- Job: seal the joint between a connector's base and its removable hood against water jets, through 500 matings.
- Datum: a flat shoulder on the base, 1.7 mm wide, running round an upright wall of 55.6 × 38.6 mm with 2.8 mm corners.
- The hood's flat rim comes straight down and locks 4.5 mm above the shoulder. It covers at least the band from 0.2 to 1.5 mm outside the wall.
- A pulled cable can rock the hood: one side drops 0.55 mm and the other rises as much. The joint must stay closed.
- The lock can spare 150 N for the whole seal.
- The seal stays on the base when the hood is off. Outside the shoulder there is free room up to 3 mm from the wall.
- Oil, −25 to +100 °C; 100,000 a year.

The travel is large for the force allowed. A solid strip 1.7 mm wide, squeezed by 1 mm in 5.5 mm, would push back with about 1 MPa × 1.7 × 184 mm, or over 300 N. So the seal is a thin lip that bends instead of being crushed.

It is compression moulded in NBR of 70 Shore A. The lip is about 1.1 mm thick and 5.5 mm high, so the locked hood presses it down by 1 mm. When the hood rocks, the rising side still keeps 0.45 mm. The lip leans out to a knee 3.2 mm up and then back in to its tip; this bend decides that it bows outward, into the free room. The estimated load is 125 N, still to be tested.

The foot, 1.7 × 1.5 mm, fills the shoulder and is bonded to it and to the wall. The mould parts at the knee, away from the tip that seals.

The model, in CadQuery:

```python
"""Rim seal. Its foot is bonded to shoulder and spigot; the hood's rim bows the lip outward."""

import cadquery as cq

SHOULDER_Z, RIM_Z = 23.5, 28
SPIGOT = (55.6, 38.6, 2.8)
SEAL_SQUEEZE, SEAL_FOOT, SEAL_WALL = 1, (1.7, 1.5), 1.1
SEAL_KNEE, SEAL_TIP = (1.2, 3.2), 0.3  # the lip's inner face, from the spigot


def outline(*corners):
    """A face through corners (x, y) or (x, y, radius)."""
    points = [c[:2] for c in corners]
    face = cq.Sketch().polygon(points + points[:1])
    for x, y, radius in (c for c in corners if len(c) == 3):
        face = face.reset().vertices(cq.selectors.NearestToPointSelector((x, y, 0))).fillet(radius)
    return face.reset()


(foot_w, foot_h), (knee, knee_z), top = SEAL_FOOT, SEAL_KNEE, RIM_Z - SHOULDER_Z + SEAL_SQUEEZE
x, y, r = SPIGOT[0] / 2, SPIGOT[1] / 2, SPIGOT[2]
spigot = (
    cq.Workplane("XY")
    .moveTo(x, 0)
    .lineTo(x, y - r)
    .tangentArcPoint((-r, r))
    .lineTo(r - x, y)
    .tangentArcPoint((-r, -r))
    .lineTo(-x, r - y)
    .tangentArcPoint((r, -r))
    .lineTo(x - r, -y)
    .tangentArcPoint((r, r))
    .close()
)
profile = outline((0, 0), (foot_w, 0), (knee + SEAL_WALL, knee_z, 2), (SEAL_TIP + SEAL_WALL, top, 0.3), (SEAL_TIP, top, 0.3),
                  (knee, knee_z, 1), (foot_w - SEAL_WALL, foot_h, 0.3), (0, foot_h))
seal = cq.Workplane("XZ", origin=(x, 0, 0)).placeSketch(profile).sweep(spigot)

result = seal
```
